Six rectifiers of 60 A feed a circuit board, and this conductor gathers one pole of their output, 360 A at 50 V, and hands it to a flexible lead. Measured along it from its middle, M4 screws come up through the board at ±45, ±115 and ±185 mm and must be held from above without a spanner. The lead ends in a flat palm with two M6 holes 15 mm apart, centred 18 mm from the middle, and is fastened from above. An identical conductor of the other pole lies parallel at 36 mm between centres and needs at least 5 mm of air. The board allows 410 mm of length. With two in each shelf, 20,000 are needed a year.

Copper 30 x 5 mm settles both the current and the gap. At a 6 mm hole the section is (30 - 6) x 5 = 120 mm², so the full 360 A would be 3.0 A/mm². In practice the current arrives from both sides of the lead, so no section carries all of it. Two bars at 36 mm centres keep 6 mm apart.

The bar is pierced and blanked from half-hard strip, then tinned, so that its contact faces do not oxidise. Six 5.4 mm holes take pressed M4 nuts and two 6 mm holes take pressed M6 studs; this avoids tapping, and nothing has to be held during assembly. All holes are wider than the 5 mm thickness, which suits the punches. The length of 394 mm leaves 12 mm beyond the last nut's centre.

The part in CadQuery (millimetres):

```python
"""Busbar."""

import cadquery as cq

M4_CLINCH = (4, 5.4, 7.9, 2)
BAR_W, BAR_T, BAR_L = 30, 5, 394
BAR_BOLTS = (-185, -115, -45, 45, 115, 185)
LINK_X = 18
LINK_HOLES = (-7.5, 7.5)

bar = (
    cq.Workplane("XY")
    .box(BAR_L, BAR_W, BAR_T, centered=(True, True, False))
    .edges("|Z")
    .fillet(3)
)
bolt_holes = (
    cq.Workplane("XY")
    .pushPoints([(x, 0) for x in BAR_BOLTS])
    .circle(M4_CLINCH[1] / 2)
    .extrude(BAR_T)
)
link_holes = (
    cq.Workplane("XY")
    .pushPoints([(LINK_X + x, 0) for x in LINK_HOLES])
    .circle(6 / 2)  # clinch studs M6
    .extrude(BAR_T)
)

result = bar.cut(bolt_holes).cut(link_holes)
```
